The pelvis of a 200 mm poseable display figure joins the trunk to two legs; 100 are needed a year. Take the middle of the hip axis as the datum. The thighs' flat inner faces stand at 11.75 mm to each side, each with a 9.4 mm bore, 5 mm deep, on the hip axis; they turn on the pelvis and are pressed to it with 90 N by an M3 x 16 screw with a locking patch, from outside. The thighs swing 101 degrees each way, and their upper corners sweep a radius of 13.6 mm. From above comes the torso's 9 mm pilot, 4.6 mm long beyond a 14 mm friction ring that rubs on a plane 22.3 mm above the datum. It has an M3 thread in its end and is drawn down with 53 N by another such M3 x 16 screw with a washer and 8 mm disc springs. No screw may show from the front.

Three swivels meet in a small block, so I print it in PA12 powder, face down, with both hip pilots lying along the layers. The block is 21.5 mm wide, which leaves 1 mm to each thigh. A 14 mm ring fills that gap and does the rubbing, and a 9 mm pilot centres the thigh. A 4 mm hole for a brass M3 insert leaves 2.5 mm of nylon round it.

The waist screw goes up from the crotch, out of sight, through an 8.6 mm well to a 6.5 mm floor under the torso pilot's seat. The hip insert holes run through into this well, so powder and melt can get out.

The belt's underside is 14 mm above the hip axis, 0.4 mm clear of the thighs' corners. The skin is 1.5 mm thick, 1.2 mm at the belt's rounded corners, and two 4.5 mm holes under the belt empty the inside. The apron in front is solid and bevelled.

The part in build123d (millimetres):

```python
"""Pelvis. The belt over a narrow block with a bevelled apron; it carries the hip pilots, and the waist screw goes up through it."""

import math
from build123d import *

WALL = 1.5
ESCAPE_D = 4.5  # holes in hidden faces that let the powder out
GAP, LEAD = 0.4, 0.4  # between free faces; lead-in on holes, slots, forks and pilots
INSERT_D = 4
WASHER_T = 0.5
DISC_H = 0.55
HOLE_D = 3.4
WELL_D = 8.6
TIP_ROOM = 1
# How far the screw of each of the figure's joints squeezes its two disc springs; after each, the force in N and the holding torque in N mm at a friction of 0.25
SQUEEZE = {
    "ankle": 0.35,  # 100, 155
    "knee": 0.35,  # 100, 155
    "hip": 0.3,  # 90, 165
    "waist": 0.15,  # 53, 95
    "shoulder": 0.3,  # 90, 105
    "arm": 0.15,  # 53, 65
    "elbow": 0.15,  # 53, 65
    "neck": 0.1,  # 38, 45
    "wrist": 0.1,  # 38, 45
}
RING_W = 1.5
SWIVEL_RING_R, PILOT_D, PILOT_L, HUB_L = 7, 9, 4.6, 6
SWIVEL_FLOOR = 6.5  # between the pilot's seat and the washer; it puts the screw's patch in the insert
PELVIS_W, PELVIS_D, PELVIS_END, HIP_GAP = 21.5, 22, -10.7, 1
BELT_W, BELT_FRONT_W, BELT_END_D, BELT_Z, BELT_H, BELT_R = 43.5, 33, 10, 14, 8.3, 6
APRON_H, APRON_TOP, APRON_BEVEL, APRON_KNEE, APRON_TUCK, APRON_R = 4, 19.3, 3.8, -2, 5, 12
BELT_HOLES_PITCH = 31
SIDES = {"right": -1, "left": 1}
BELT_TOP = BELT_Z + BELT_H
STACK = WASHER_T + 2 * DISC_H - max(SQUEEZE.values())
HUB_R = (PILOT_D + GAP) / 2 + WALL
SWIVEL_SEAT = PILOT_L + GAP + SWIVEL_FLOOR
ON_FLOOR = (Align.CENTER, Align.CENTER, Align.MIN)
HANGING = (Align.CENTER, Align.CENTER, Align.MAX)


def outline(points):
    """A face through the points."""
    with BuildSketch() as sketch:
        with BuildLine():
            Polyline(*points, close=True)
        make_face()
    return sketch.sketch


def mirrored(half):
    """The points of one half and their mirror images."""
    return half + [(-u, v) for u, v in reversed(half) if u]


def turned(points):
    """A solid about z from points (radius, height)."""
    with BuildPart() as solid:
        with BuildSketch(Plane.XZ):
            add(outline(points))
        revolve(axis=Axis.Z)
    return solid.part


def side_plane(x, z=0):
    """The plane across the x axis at x, facing outward."""
    return Plane((x, 0, z), x_dir=(0, 1, 0), z_dir=(math.copysign(1, x), 0, 0))


def screw_way(seat, face, length):
    """A screw's way down z: a well from the face, which narrows to the washer's seat, then a hole that ends past the tip."""
    well, hole, end = WELL_D / 2, HOLE_D / 2, seat + STACK - length - TIP_ROOM
    return turned([(0, face + WALL), (well + LEAD, face + WALL), (well + LEAD, face), (well, face - LEAD), (well, seat + WASHER_T), (well - WASHER_T, seat),
                   (hole + LEAD, seat), (hole, seat - LEAD), (hole, end), (0, end)])


def pilot(gap):
    """On the face z = 0 of a swivel: the friction ring, as high as the gap, and the pilot inside it."""
    r, inner, end = PILOT_D / 2, SWIVEL_RING_R - RING_W, gap + PILOT_L
    return turned([(0, 0), (SWIVEL_RING_R, 0), (SWIVEL_RING_R, gap), (inner, gap), (inner - GAP, gap - GAP), (r, gap - GAP), (r, end - LEAD), (r - LEAD, end), (0, end)])


def pilot_bore(gap):
    """The insert's hole through the pilot and the hub under it, open behind for powder and melt."""
    r, end, floor = INSERT_D / 2, gap + PILOT_L, -HUB_L - TIP_ROOM
    return turned([(0, end), (r + LEAD, end), (r, end - LEAD), (r, floor), (0, floor)])


def pilot_seat(face):
    """The other half of a swivel, from its rubbing face at z = 0: the pilot's seat, and the screw's way from the far face."""
    r = (PILOT_D + GAP) / 2
    with BuildPart() as seat:
        add(turned([(0, 0), (r + LEAD, 0), (r, LEAD), (r, PILOT_L + GAP), (0, PILOT_L + GAP)]))
        add(screw_way(SWIVEL_SEAT, face, SWIVEL_SEAT))
    return seat.part


front, back = -PELVIS_D / 2 - APRON_H, PELVIS_D / 2
hips, waist = [side_plane(s * PELVIS_W / 2) for s in SIDES.values()], Plane.YX.offset(-BELT_TOP)
belt = outline(mirrored([(BELT_FRONT_W / 2, back), (BELT_W / 2, BELT_END_D / 2), (BELT_W / 2, -BELT_END_D / 2), (BELT_FRONT_W / 2, -back)]))
with BuildPart() as pelvis:
    with Locations((0, 0, PELVIS_END)):
        Box(PELVIS_W, PELVIS_D, BELT_TOP - PELVIS_END, align=ON_FLOOR)
    for proud, inset in ((0, 0), (APRON_H, APRON_BEVEL)):
        with BuildSketch(Plane.XZ.offset(back + proud)):
            add(outline(mirrored([(PELVIS_W / 2 - inset, APRON_TOP - inset), (PELVIS_W / 2 - inset, PELVIS_END)])))
    loft(ruled=True)
    with BuildSketch(Plane.YZ) as side:
        add(outline([(front, BELT_TOP), (front, APRON_KNEE), (front + APRON_TUCK, PELVIS_END), (back - APRON_TUCK, PELVIS_END), (back, PELVIS_END + APRON_TUCK), (back, BELT_TOP)]))
        fillet(side.vertices().group_by(Axis.X)[0].sort_by(Axis.Y)[0], APRON_R)
    extrude(amount=PELVIS_W, both=True, mode=Mode.INTERSECT)
    with BuildSketch(Plane.XY.offset(BELT_Z)) as plan:
        add(belt)
        columns = plan.vertices().group_by(Axis.X)
        fillet(columns[0] + columns[-1], BELT_R)
    extrude(amount=BELT_H, dir=(0, 0, 1))
    with BuildPart(mode=Mode.SUBTRACT):  # the room inside
        with BuildSketch(Plane.YZ):
            add(outline(mirrored([(back, BELT_TOP), (back, PELVIS_END + APRON_TUCK), (back - APRON_TUCK, PELVIS_END)])))
            offset(amount=-WALL, kind=Kind.INTERSECTION)
        extrude(amount=PELVIS_W / 2 - WALL, both=True)
        with BuildSketch(Plane.XY.offset(BELT_Z + WALL)):
            offset(belt, amount=-WALL, kind=Kind.INTERSECTION)
        extrude(amount=BELT_H - 2 * WALL, dir=(0, 0, 1))
        with Locations(*hips):
            Cylinder(HUB_R, HUB_L, align=HANGING, mode=Mode.SUBTRACT)
        with Locations(waist):
            Cylinder(HUB_R, BELT_TOP - PELVIS_END, align=ON_FLOOR, mode=Mode.SUBTRACT)
    with BuildSketch(Plane.XY.offset(BELT_Z)):
        with GridLocations(BELT_HOLES_PITCH, 0, 2, 1):
            Circle(ESCAPE_D / 2)
    extrude(amount=WALL, mode=Mode.SUBTRACT)
    with Locations(*hips):
        add(pilot(HIP_GAP))
        add(pilot_bore(HIP_GAP), mode=Mode.SUBTRACT)
    with Locations(waist):
        add(pilot_seat(BELT_TOP - PELVIS_END), mode=Mode.SUBTRACT)

result = pelvis.part
```
